This lid closes the 1,236 x 492 mm mouth of an outdoor, oil-filled transformer tank, must hold 30 kPa in a fault, and carries lifting lugs at x = ±524 over cross ribs at x = ±550 for a 1,775 kg lift on two slings 30° from the upright, which may pull each lug with 10,500 N. From its centre, with x to the right and y to the rear, it takes three bushings in holes of 74 mm at x = 0 and ±275, y = 196; a 25 mm gland at (28, 0); spigots of 18, 50 and 46 mm at x = -578, -460 and 584, y = -205; and, at (0, -193), a flush non-magnetic insert of 580 x 104 mm for four 909 A stems. It lies on a 1,316 x 572 mm gasket under 44 M8 bolts, 16 evenly spaced from x = -642 to 642 at y = ±273 and six at x = ±642, y = ±25, ±108 and ±190; hands meet its rim, and 500 are needed a year.

Pressure sets the thickness. Between bolt rows 546 mm apart, 30 kPa bends a plain plate at 0.75 x 0.03 x 546² / 6² = 186 MPa. S235 yields at 235, and a 5 mm plate would reach 268, so the cover is 6 mm thick.

It stays a flat plate, cut by laser in one run. Every hole then lies true to the bolt pattern, and 500 a year need no press tool. S235 also welds well to the lugs, ribs and fittings.

Openings for welded spigots are 0.5 larger than the spigots, and bolt holes are 9 for M8. The four heavy-current stems get one common window of 581 x 105 with corners of 20.5. Separate holes in this steel would close a ring of iron round each 909 A stem and heat up. If the window were exactly as large as its insert, 580 x 104 with corners of 20, the two laser-cut plates would have no play and might not go together. It is therefore 0.5 larger all round, which the weld fills. At the front this seam passes 0.5 from the stop bar on the tank's rim, on which the cover lands, so it is ground flush underneath.

At 1,324 x 584 the plate stands 4 to 6 mm over the gasket all round. Its outer edges are ground to a 0.5 bevel for the hands that meet them, and it is painted after welding.

The part in FreeCAD (millimetres):

```python
"""Cover. Its outline is broken on both faces."""

import FreeCAD as App
import Part
from FreeCAD import Vector

SIDES = (-1, 1)
CLEAR = {3: 3.4, 5: 5.5, 6: 6.6, 8: 9, 10: 11, 12: 13.5, 16: 17.5, 30: 31}
EDGE_BREAK = 0.5
SPIGOT_PLAY = 0.5
COVER_L = 1324
COVER_W = 584
COVER_T = 6
COVER_R = 3
BOLT_X, BOLT_Y, SIDE_BOLTS, END_BOLT_YS = 642, 273, 16, (-190, -108, -25, 25, 108, 190)
SIDE_BOLT_XS = [BOLT_X * (2 * k / (SIDE_BOLTS - 1) - 1) for k in range(SIDE_BOLTS)]
COVER_BOLTS = [(x, s * BOLT_Y) for s in SIDES for x in SIDE_BOLT_XS] + [(s * BOLT_X, y) for s in SIDES for y in END_BOLT_YS]
FITTING_Y = -205
THERMO_X = -578
WELL_D = 18
FILLER_X = -460
FILLER_SPIGOT = 50
GAUGE_X = 584
SOCKET_SPIGOT = 46
HV_PITCH = 275
HV_Y = 196
HV_HOLE = 74
HV_XS = (-HV_PITCH, 0, HV_PITCH)
LV_Y = -193
LV_WINDOW = (581, 105, 20.5)  # length, width, corner radius; 0.5 larger all round than its insert
DRIVE_X = 28
GLAND_SPIGOT = 25


def rounded_plate(length, width, radius):
    plate = Part.makeBox(length, width, COVER_T, Vector(-length / 2, -width / 2, 0))
    corners = [e for e in plate.Edges if abs(e.CenterOfMass.z - COVER_T / 2) < 0.01]
    return plate.makeFillet(radius, corners)


def cover_blank():
    blank = rounded_plate(COVER_L, COVER_W, COVER_R)
    outline = [e for e in blank.Edges if abs(e.CenterOfMass.z - COVER_T / 2) > 0.01]
    return blank.makeChamfer(EDGE_BREAK, outline)


openings = (
    (COVER_BOLTS, CLEAR[8]),
    ([(x, HV_Y) for x in HV_XS], HV_HOLE),
    ([(DRIVE_X, 0)], GLAND_SPIGOT + SPIGOT_PLAY),
    ([(THERMO_X, FITTING_Y)], WELL_D + SPIGOT_PLAY),
    ([(FILLER_X, FITTING_Y)], FILLER_SPIGOT + SPIGOT_PLAY),
    ([(GAUGE_X, FITTING_Y)], SOCKET_SPIGOT + SPIGOT_PLAY),
)
cutters = [
    Part.makeCylinder(diameter / 2, COVER_T, Vector(x, y, 0))
    for places, diameter in openings
    for x, y in places
]
cutters.append(rounded_plate(*LV_WINDOW).translated(Vector(0, LV_Y, 0)))

cover = cover_blank().cut(cutters)

result = cover
Part.show(result)
```
